We need the shaft that joins the two fine-focus knobs of a microscope and turns the first gear of their reduction. Measure from its middle, along the axis.

- It runs through a tube bored 3.2 mm, from -106 to 94.6.
- It turns in 3.0 mm bores in the coarse knobs' end faces, from 110 to 114 on both sides.
- The gear has a 3.0 mm bore and sits from 100.5 to 105.5, on the right only. It is fitted first, and must never slip.
- Each fine knob has a 3.0 mm blind bore from 114.5 to 126.5, with an M3 set screw at 120.5. Both screws come from the same side.

Torque is at most 0.005 Nm. One mark on a knob is 3.6°, and the left knob must feel as direct as the right. Clean indoor air; 100 a year.

The torque is tiny, so stiffness and fits decide. I take stainless 303 rod, sawn to 251 mm and ground; it won't rust in bores that are hard to reach. The ends stop at 125.5, 1 mm short of the knobs' floors.

Most of the length is ground to 2.96 mm, which turns freely in the 3.0 mm bores. Only the 5 mm under the gear is 3.015 mm, a light press fit. The gear slides over the thinner end and tightens just where it belongs, with no pin or screw through its small hub.

From the left set screw to the gear is about 223 mm. Twist at 5 Nmm is 5 x 223 / (77,000 x 7.5) = 0.002 rad, or 0.1°, a thirtieth of a mark.

A flat 8 mm long at each end, 1.2 mm from the axis, takes the set screw. Its burr then stays below the round, and the knob still pulls off.

The model, in FreeCAD:

```python
"""Fine shaft."""

import FreeCAD as App
import Part
from FreeCAD import Vector


def about(width, middle=0):
    return middle - width / 2, middle + width / 2


RUN = 0.04  # comes off a shaft that turns or slides
TIGHT = 0.03
FINE_Z = (114.5, 133.5)
FINE_SHAFT_D = 3
FLAT_DEPTH = 0.3
TRAIN_PINION_L = 4.5
TRAIN_LEVELS = (96.5, 93.5, 90.5)
INPUT_Z = about(5, TRAIN_LEVELS[0] + TRAIN_PINION_L + 2)


def block(x, y, z):
    """A box over three spans."""
    return Part.makeBox(x[1] - x[0], y[1] - y[0], z[1] - z[0], Vector(x[0], y[0], z[0]))


def stepped(start, *steps):
    """A shaft along z from start; each step is a diameter and where it ends."""
    cylinders = []
    for d, z in steps:
        cylinders.append(Part.makeCylinder(d / 2, z - start, Vector(0, 0, start)))
        start = z
    return cylinders[0].multiFuse(cylinders[1:]).removeSplitter()


end = FINE_Z[0] + 11
part = stepped(-end, (FINE_SHAFT_D - RUN, INPUT_Z[0]), (FINE_SHAFT_D + TIGHT / 2, INPUT_Z[1]), (FINE_SHAFT_D - RUN, end))
for z in about(2 * end - 8):
    part = part.cut(block(about(FINE_SHAFT_D), (-FINE_SHAFT_D, FLAT_DEPTH - FINE_SHAFT_D / 2), about(8, z)))

result = part
Part.show(result)
```
